This part joins a bought 280 mm wheel to its driven axle on an indoor robot. Distances count outward from the axle's shoulder.

- Axle: 14.97 mm diameter, shoulder 20 mm, end at 27.5 mm. A 5 mm wide key lies from 4 to 24 mm, its top 9.5 mm from the axis.
- An M6 screw in the axle's end pulls a 25 mm washer inward.
- Wheel: its boss is 10 mm thick, with the inner face at 10 mm, a 28.2 mm bore and three 5.5 mm holes on a 44 mm circle. Inboard of the boss, the wheel's ribs leave a 64 mm circle free.
- Torque up to 10 N m both ways; 150 N of weight.
- The wheel must come off without disturbing the axle.
- 100 a year.

The wheel needs a face to sit against and a spigot to centre it, so the hub is a 60 mm flange, 10 mm thick, with a 28 mm spigot. It is turned from aluminium bar, which keeps bore, face and spigot true to each other.

The total length is 28 mm. That is 0.5 mm more than the axle, so the end washer clamps the hub against the shoulder and does not bottom on the axle.

The keyway is broached right through, to 9.8 mm from the axis. At 10 N m the key pushes with 10 / 0.0075 = 1,330 N on about 15 × 1.7 mm, or 52 MPa, which aluminium bears well.

Three M5 threads go through the full 10 mm of the flange. The keyway lies midway between two of them. The 0.6 mm chamfers at both ends lead the hub onto the axle and the wheel onto the hub.

CAD program (CadQuery, mm):

```python
"""Wheel hub."""

import math

import cadquery as cq


def circle_of(diameter, count, start=0):
    """Places evenly round a circle."""
    angles = [math.radians(start + 360 * k / count) for k in range(count)]
    return [(diameter / 2 * math.cos(a), diameter / 2 * math.sin(a)) for a in angles]


AXLE_D = 15
HUB_L = 28
HUB_D = 28
HUB_FLANGE_D = 60
HUB_FLANGE_T = 10
HUB_PCD = 44
KEYWAY_TO = 9.8
HUB_SCREWS = circle_of(HUB_PCD, 3, 60)
FLANGE_EDGE = 0.6
KEY_B = 5  # width

hub = (
    cq.Workplane("XY")
    .circle(HUB_FLANGE_D / 2)
    .extrude(HUB_FLANGE_T)
    .union(cq.Workplane("XY").circle(HUB_D / 2).extrude(HUB_L))
    .cut(cq.Workplane("XY").circle(AXLE_D / 2).extrude(HUB_L))  # H7
    .faces("<Z or >Z")
    .edges()
    .chamfer(FLANGE_EDGE)
)
keyway = cq.Workplane("XY").box(KEYWAY_TO, KEY_B, HUB_L, centered=(False, True, False))
screws = cq.Workplane("XY").pushPoints(HUB_SCREWS).circle(2.5).extrude(HUB_FLANGE_T)  # M5

result = hub.cut(keyway).cut(screws)
```
